- Turns the spray 45° at the end of a sprayer's wand, at 3 bar and up to 1 L/min.
- Datum: the point where the two axes cross.
- Wand side: the wand's end face, with a 7 × 1.5 mm O-ring in it, lies 10 mm from the datum. A loose nut must stay on this part and pull it against that face. The nut has a 12.2 mm hole, and its inner shoulder stands 5 mm from the datum.
- Nozzle side: the nozzle's flat face, 12 mm across, lies 29 mm from the datum and needs a 7 × 1.5 mm O-ring under it. The nozzle's nut has an inside thread for 16.4 mm, root 14.4, pitch 2.5, 30° flanks, and its mouth stands at 19 mm.
- Both joints are opened by hand.
- Outdoors, garden chemicals.
- 100,000 a year.

The elbow is one PP moulding with side cores. The wand leg is 12 mm thick and carries a bead of 13.1 mm. The nut is pressed over the bead's sloping side once, and then pulls on its square back, 0.45 mm a side. The nut can turn but not fall off.

The nozzle leg ends in an outside thread of three turns, formed by the mould's halves. A recess 1.2 mm deep in its end face holds the O-ring, tight enough to keep it when the nozzle is off.

A core along the wand leg would have to pull at an odd angle. The second bore therefore runs square to the first, and leaves through the slanted end of the wand leg. It is about 4 mm wide, against 6 to 6.8 mm in the nozzle leg. On the slanted face its opening stays within 3.4 mm of the centre, inside the wand's O-ring.

CAD program (CadQuery, mm):

```python
"""Elbow. About its bend, the nozzle leg along z."""

from math import cos, radians, tan
import cadquery as cq

DRAFT = 0.6
SLOPE = tan(radians(DRAFT))
TIP_THREAD = (14.4, 16.4, 2.5, 0.4, 30, 3)
TIP_RING = (7, 1.5)
GLAND = 0.8
ELBOW_NUT = (17, 15, (21, 20), (6, 4.5, 24.5, 23), 1)
ELBOW_NUT_Z = 449
BEND_Z = 469
BEND = 45
TIP_END = 10
TIP_BORE = 6.8
ELBOW_NECK = 12
ELBOW_BEAD = 13.1
NOZZLE_NUT_Z = 19
ELBOW_LEG = BEND_Z - ELBOW_NUT_Z - TIP_END
WAND_LEG = ((0, 0, 0), (0, 1, 0), 180 - BEND)


def outline(*points):
    """A face through (x, z) points."""
    return cq.Workplane("XZ").polyline(points).close()


def turned(*points):
    """Revolves a half section of (radius, height) points."""
    return outline(*points).revolve(360, (0, 0, 0), (0, 1, 0))


def cored(d, z0, z1):
    """A cored hole, d across at z0, that widens by its draft toward z1."""
    return turned((0, z0), (d / 2, z0), (d / 2 + SLOPE * abs(z1 - z0), z1), (0, z1))


def gland(ring, z):
    """A recess in an end face at z, tight enough to keep its O-ring."""
    return cored(ring[0] + 2 * ring[1] - 0.2, z - GLAND * ring[1], z)


def helix(thread, turns):
    """The numbered turns of a thread, turn 0 from half a pitch above z = 0."""
    root, crest, pitch, width, flank, _ = thread
    inner, outer, tip = root / 2 - 0.1, crest / 2, width / 2
    foot = tip + (outer - inner) * tan(radians(flank))
    section = outline((inner, -foot), (outer, -tip), (outer, tip), (inner, foot))
    path = cq.Workplane(obj=cq.Wire.makeHelix(pitch, pitch, root / 2))
    turn = section.sweep(path, isFrenet=True)
    return [turn.translate((0, 0, (k + 0.5) * pitch)) for k in turns]


def spigot_end(thread, z, length):
    """The half section of the end that carries a thread, from the nut's mouth at z."""
    root = thread[0] / 2
    return (root, z - 1), (root, z + length), (0, z + length)


def elbow_passages():
    # The elbow's two cored bores, whose slanted ends meet in the bend
    top, inlet = NOZZLE_NUT_Z + TIP_END, ELBOW_LEG * cos(radians(180 - BEND)) + 0.5
    along_z = turned((0, -10), (TIP_BORE / 2 - 0.4, -10), (TIP_BORE / 2, top), (0, top))
    along_x = cq.Workplane(obj=cq.Solid.makeCone(1.8, 2.2, 30, cq.Vector(0, 0, inlet), cq.Vector(1, 0, 0)))
    slant = cq.Workplane("XY").box(100, 100, 100).translate((3.2 - 50, 0, 0)).rotate(*WAND_LEG)
    return [bore.intersect(slant) for bore in (along_z, along_x)]


neck, bead, shoulder = ELBOW_NECK / 2, ELBOW_BEAD / 2, ELBOW_LEG + TIP_END - ELBOW_NUT[1]
elbow = turned(
    (0, 0), (neck + 0.3, 0), (neck + 0.5, 7.5), (10, 9), (10, 11), (neck + 0.8, 13),
    *spigot_end(TIP_THREAD, NOZZLE_NUT_Z, TIP_END),
)
# The elbow's nut is pressed on over this bead, and pulls on its square back
wand_leg = turned(
    (0, 0), (neck, 0), (neck, shoulder), (bead, shoulder),
    (bead, shoulder + 1.5), (neck - 0.1, ELBOW_LEG), (0, ELBOW_LEG),
).rotate(*WAND_LEG)
elbow = elbow.union(wand_leg)
elbow = elbow.union(cq.Workplane("XY").sphere(neck + 0.5).rotate((0, 0, 0), (0, 1, 0), 90))
for bore in elbow_passages():
    elbow = elbow.cut(bore)
elbow = elbow.cut(gland(TIP_RING, NOZZLE_NUT_Z + TIP_END))
for turn in helix(TIP_THREAD, range(TIP_THREAD[5])):
    elbow = elbow.union(turn.translate((0, 0, NOZZLE_NUT_Z)))

result = elbow
```
